Please design the middle housing of a small, splashed servo; 100,000 a year. Heights are from its lower seam, x from the output axis toward the motor.

At 0 it meets a 28.5 x 13.3 mm bottom cover starting at x = -6.75, with grooves 0.7 wide and 0.9 deep, 5.7 either side of the centre plane and at x = 20.8. A 4.8 mm notch in that cover's end wall at x = -6.75 holds the lead's rubber relief, and the middle housing closes it from above. At 11.1 it meets the gear cover, whose cavity is 26.5 x 11.3 mm between 3.2 mm corner posts. Four 1.4 mm screws pass through, 1.6 mm in from the walls, and close both seams on a film of sealant.

Below hang a motor (x = 12.6, 10 mm flats, front at 10.5, boss 4 x 0.7) and, on the output axis, a potentiometer: 8.5 mm square with its corners cut by 2 mm, top at 9.3, 2 mm spindle, 1.4 x 4.5 mm fixing screw at (4.8, 3.95) through an ear with its top at 5.5. The board, 10.6 mm wide with its top at -1.8, lies on ledges in the bottom cover and needs holding down.

Above run a 10.6 mm wheel on a 1 mm pin at x = 6.5, from 11.85 to 12.75, and a gear on the output axis from 12.95. Stall puts 15 N on the pin and 23 N on the spindle.

One deck has to locate pin, spindle and motor, so it is a single moulding in PBT-GF30, hollow from below and parted at the lower seam. Deck and walls are 1.1 and 1.2 mm thick.

- **Pin:** a 0.99 mm seat, 0.85 mm deep, for a light press, with a 0.2 mm pad for the wheel to run on.
- **Spindle:** a 2.03 mm bore, lengthened by a 5 mm boss 1.2 mm deep under the deck.
- **Second gear:** a 4.6 mm collar carries its thrust. It is cut flat at x = 0.6, because the first wheel reaches in to x = 1.2.
- **Motor:** a 4.02 mm seat centres the boss.

Ribs, 0.1 mm off the flats of motor and potentiometer at the deck, stop them turning. The potentiometer's ribs run on as posts to 0.1 mm above the board. Tongues 0.5 mm thick enter the lower grooves. On top, a deck edge tapered at 5 degrees centres the gear cover with 0.05 mm a side.

CAD program (CadQuery, mm):

```python
"""Middle case. z runs up from the servo's bottom face: the lower seam, the brief's 0, is at z = 6.6."""

import cadquery as cq

LENGTH = 28.5
WIDTH = 13.3
NEAR = -6.75  # the end wall with the lead
FAR = NEAR + LENGTH
MIDDLE = (NEAR + FAR) / 2
WALL, GEAR_WALL = 1.2, 1  # the second round the gears
CORNER_R = 0.8
DRAFT = 0.6
SEAM_LOW = 6.6
SEAM_HIGH = 17.7
SEAM_BEVEL = 0.15
SLIP = 0.1  # play at the tongues, ribs and posts
PILOT_PLAY = 0.05  # a side, where the tapered gear deck centres the cover
LIP_T, LIP_H = 0.5, 0.8  # tongues at the lower seam
DECK_UNDER, DECK_TOP = 17.1, 18.2
PAD_D, PAD_H = 2.8, 0.2  # thrust pad under the first gear
THRUST_D, THRUST_OPEN_X = 4.6, 0.6  # thrust collar under the second gear
FOOT_D, FOOT_H = 5, 1.2  # boss under the deck: the output's lower bearing
GATE_X, GATE_D = FAR - 5, 1.8  # the gate's stub on the deck
LEAD_IN, SEAT_LEAD_IN = 0.3, 0.2
SCREW_D = 1.4
SCREW_INSET = 1.6
SCREW_CLEAR_D, SCREW_PILOT_D, TIP_ROOM = 1.6, 1.15, 0.6
SCREWS = [(x, y) for x in (NEAR + SCREW_INSET, FAR - SCREW_INSET) for y in (SCREW_INSET - WIDTH / 2, WIDTH / 2 - SCREW_INSET)]
POST = 2 * SCREW_INSET  # the corner posts that the screws run in
MODULE = (0.2, 0.25, 0.3, 0.5)
PINION_TEETH = (9, 10, 9, 7)
WHEEL_TEETH = (52, 42, 34, 19)
FACE = (0.9, 1.5, 1, 4.8)
WHEEL_GAP, END_PLAY = 0.2, 0.05  # the second from pad and collar to their gears
CENTRES = [m * (wheel + pinion) / 2 for m, wheel, pinion in zip(MODULE, WHEEL_TEETH, PINION_TEETH)]
PIN_X = CENTRES[3]  # the third stage's thick teeth run 0.05 outside their reference centres
MOTOR_X = PIN_X + CENTRES[0]
WHEEL_Z = [DECK_TOP + PAD_H + END_PLAY]  # the wheels' undersides
for face in FACE[:3]:
    WHEEL_Z.append(WHEEL_Z[-1] + face + WHEEL_GAP)
THRUST_Z = WHEEL_Z[1] - END_PLAY
PIN_D = 1
PIN_SEAT = 0.85
PIN_GRIP = 0.01
POT_SPINDLE_D = 2
RUN = 0.03
SEAT_PLAY = 0.02  # of the motor's boss
MOTOR_FLATS = 10
MOTOR_BOSS_D = 4
MOTOR_RIB_X = (MOTOR_X - 1.8, MOTOR_X + 1.8)
POT_W = 8.5
POT_H = 4.2
POT_Z = DECK_UNDER - FOOT_H
POT_RIB_X = (-1.6, 1.6)
POT_SCREW = (4.8, 3.95)
POT_SCREW_L = 4.5
POT_EAR_T = 0.4
RIB_T = 1.1
WIRE_D, LEAD_Z = 1.2, 5.4
BOARD_TOP = LEAD_Z - WIRE_D / 2
BOARD_W = 10.6
BOARD_POST = 0.85


def level(z):
    return cq.Workplane("XY", origin=(0, 0, z))


def facing_down(x, y, z):
    return cq.Workplane(cq.Plane(origin=(x, y, z), xDir=(1, 0, 0), normal=(0, 0, -1)))


def room_outline(wall=WALL, inset=0):
    """The room between the walls and the four screw posts."""
    x, y = LENGTH / 2 - POST - inset, WIDTH / 2 - POST - inset  # the posts' inner corners
    return (
        cq.Sketch()
        .rect(LENGTH - 2 * (wall + inset), 2 * y)
        .rect(2 * x, WIDTH - 2 * (wall + inset))
        .clean()
        .vertices(cq.selectors.BoxSelector((-x - 0.1, -y - 0.1, -1), (x + 0.1, y + 0.1, 1)))
        .fillet(SCREW_INSET + inset)
    )


def ribs(places, inner, height):
    """Pairs of ribs that stand in from the long walls as far as y = inner."""
    outer = WIDTH / 2 - WALL / 2
    return (
        level(DECK_UNDER)
        .pushPoints([(x, side * (inner + outer) / 2) for x in places for side in (-1, 1)])
        .rect(RIB_T, outer - inner)
        .extrude(height, taper=DRAFT)
    )


case = (
    level(SEAM_LOW)
    .center(MIDDLE, 0)
    .placeSketch(cq.Sketch().rect(LENGTH, WIDTH).vertices().fillet(CORNER_R))
    .extrude(SEAM_HIGH - SEAM_LOW, taper=DRAFT)
    .faces(">Z")
    .edges()
    .chamfer(SEAM_BEVEL)
)

# The raised gear deck pilots the gear cover
deck = (
    level(SEAM_HIGH)
    .center(MIDDLE, 0)
    .placeSketch(room_outline(GEAR_WALL, PILOT_PLAY))
    .extrude(DECK_TOP - SEAM_HIGH, taper=5)
)
pad = level(DECK_TOP).center(PIN_X, 0).circle(PAD_D / 2).extrude(PAD_H)

# The collar takes a push on the horn off the potentiometer; it is cut away for the first wheel. The gate's stub is as high
collar = (
    level(DECK_TOP)
    .circle(THRUST_D / 2)
    .extrude(THRUST_Z - DECK_TOP)
    .cut(
        level(DECK_TOP)
        .center(THRUST_OPEN_X + THRUST_D / 2, 0)
        .rect(THRUST_D, THRUST_D)
        .extrude(THRUST_Z - DECK_TOP)
    )
)
gate = level(DECK_TOP).center(GATE_X, 0).circle(GATE_D / 2).extrude(THRUST_Z - DECK_TOP)
case = case.union(deck).union(pad).union(collar).union(gate)

room = (
    level(SEAM_LOW)
    .center(MIDDLE, 0)
    .placeSketch(room_outline())
    .extrude(DECK_UNDER - SEAM_LOW, taper=DRAFT)
)
case = case.cut(room)

# Tongues along both long walls and the far end
side_lips = (
    level(SEAM_LOW)
    .center(MIDDLE, 0)
    .rarray(1, WIDTH - 2 * WALL + LIP_T, 1, 2)
    .rect(LENGTH - 2 * POST - 2 * LEAD_IN, LIP_T)
    .extrude(-LIP_H)
)
end_lip = (
    level(SEAM_LOW)
    .center(FAR - WALL + LIP_T / 2, 0)
    .rect(LIP_T, WIDTH - 2 * POST - 2 * LEAD_IN)
    .extrude(-LIP_H)
)
foot = level(DECK_UNDER).circle(FOOT_D / 2).extrude(-FOOT_H, taper=DRAFT)
case = case.union(side_lips).union(end_lip).union(foot)

# Ribs hold the flats of motor and potentiometer against turning
case = case.union(ribs(MOTOR_RIB_X, MOTOR_FLATS / 2 + SLIP, SEAM_LOW - DECK_UNDER))
case = case.union(ribs(POT_RIB_X, POT_W / 2 + SLIP, SEAM_LOW - LIP_H - DECK_UNDER))

# The potentiometer's ribs run on as posts that keep the board on its ledges
board_posts = (
    level(SEAM_LOW - LIP_H)
    .pushPoints([(x, side * (BOARD_W - BOARD_POST) / 2) for x in POT_RIB_X for side in (-1, 1)])
    .rect(BOARD_POST, BOARD_POST)
    .extrude(BOARD_TOP + SLIP - SEAM_LOW + LIP_H)
)
case = case.union(board_posts)

# Boss for the potentiometer's screw, tied to the wall
boss_x, boss_y = POT_SCREW
boss = (
    level(DECK_UNDER)
    .moveTo(boss_x - SCREW_D, WIDTH / 2 - WALL / 2)
    .lineTo(boss_x - SCREW_D, boss_y)
    .threePointArc((boss_x, boss_y - SCREW_D), (boss_x + SCREW_D, boss_y))
    .lineTo(boss_x + SCREW_D, WIDTH / 2 - WALL / 2)
    .close()
    .extrude(POT_EAR_T - POT_H - FOOT_H, taper=DRAFT)
)
case = (
    case.union(boss)
    .copyWorkplane(facing_down(boss_x, boss_y, POT_Z - POT_H + POT_EAR_T))
    .pushPoints([(0, 0)])
    .cskHole(SCREW_PILOT_D, SCREW_CLEAR_D, 90, POT_SCREW_L - POT_EAR_T + TIP_ROOM)
)

# Seat for the motor's boss, bearing for the potentiometer's spindle, and seat for the gear pin
for x, z, d in ((MOTOR_X, DECK_UNDER, MOTOR_BOSS_D + SEAT_PLAY), (0, POT_Z, POT_SPINDLE_D + RUN)):
    case = (
        case.copyWorkplane(facing_down(x, 0, z))
        .pushPoints([(0, 0)])
        .cskHole(d, d + 2 * SEAT_LEAD_IN, 90)
    )
case = (
    case.copyWorkplane(level(DECK_TOP + PAD_H))
    .pushPoints([(PIN_X, 0)])
    .cskHole(PIN_D - PIN_GRIP, PIN_D + 0.1, 90, PIN_SEAT)
)
case = case.copyWorkplane(level(SEAM_HIGH)).pushPoints(SCREWS).hole(SCREW_CLEAR_D)

result = case
```
